This is the valve that starts and stops the flow of soft-serve in a dispensing head: it slides in an upright 25 mm bore, 124 mm long, which a 14 mm port enters from the side, centred 24 mm above the bore's lower end. A 12 mm actuator rod comes from above and lifts it 30 mm with up to 400 N; when shut, the rod's end is 120 mm above the bore's lower end and its cross hole, for a 5 mm pin pulled out by hand, is at 130 mm. Mix stands at 2 bar, a nozzle plate closes the bore's lower end, the actuator's nose stays 177 mm above that end, and 200 pieces that can be washed daily are needed a year.

Shut, the port must be sealed above and below; open, it must be clear. The piston is 24.9 mm across and 137 mm long, with O-ring grooves centred 8 and 82 mm from its foot. It stops 1 mm above the nozzle plate, so the rings sit at 9 and 83 mm, on either side of the port at 17 to 31 mm. Lifted 30 mm, its foot reaches 31 mm and just clears the port. Its top is then at 168 mm, 9 mm below the actuator.

The grooves have a 21 mm root. A 2.5 mm ring in the 2 mm gap is squeezed by 20%.

A 12.5 mm socket takes the rod, and a 5.2 mm cross hole takes the pin. At 400 N the pin presses with 400/(5 × 12.4) = 6.5 MPa, which acetal bears easily. Acetal also slides without grease and suits food. The piston is turned from both ends, and the pin hole is drilled in a jig.

CAD program (CadQuery, mm):

```python
"""Piston. z = 0 is its foot, which stands 1 mm above the bore's lower end when shut."""

import cadquery as cq

PISTON_BORE = 25
PISTON_L = 137
PISTON_RING_Z = (8, 82)
PISTON_PIN_Z = 129
PIN_HOLE = 5.2
ROD_D = 12
ROD_SOCKET = 18

PISTON_D, PISTON_GROOVE = PISTON_BORE - 0.1, (21, 3.2)  # for 21 x 2.5 O-rings

r, root, half = PISTON_D / 2, PISTON_GROOVE[0] / 2, PISTON_GROOVE[1] / 2
grooves = [p for z in PISTON_RING_Z for p in ((r, z - half), (root, z - half), (root, z + half), (r, z + half))]

piston = (
    cq.Workplane("XZ")
    .polyline([(0, 0), (r - 1, 0), (r, 1), *grooves, (r, PISTON_L - 1), (r - 1, PISTON_L), (0, PISTON_L)])
    .close()
    .revolve(360, (0, 0), (0, 1))
)
rod_socket = (
    cq.Workplane("XY", origin=(0, 0, PISTON_L))
    .circle((ROD_D + 0.5) / 2)
    .extrude(-(ROD_SOCKET + 0.5))
)
pin_hole = (
    cq.Workplane("XZ", origin=(0, 0, PISTON_PIN_Z))
    .circle(PIN_HOLE / 2)
    .extrude(PISTON_BORE, both=True)
)

result = piston.cut(rod_socket).cut(pin_hole)
```
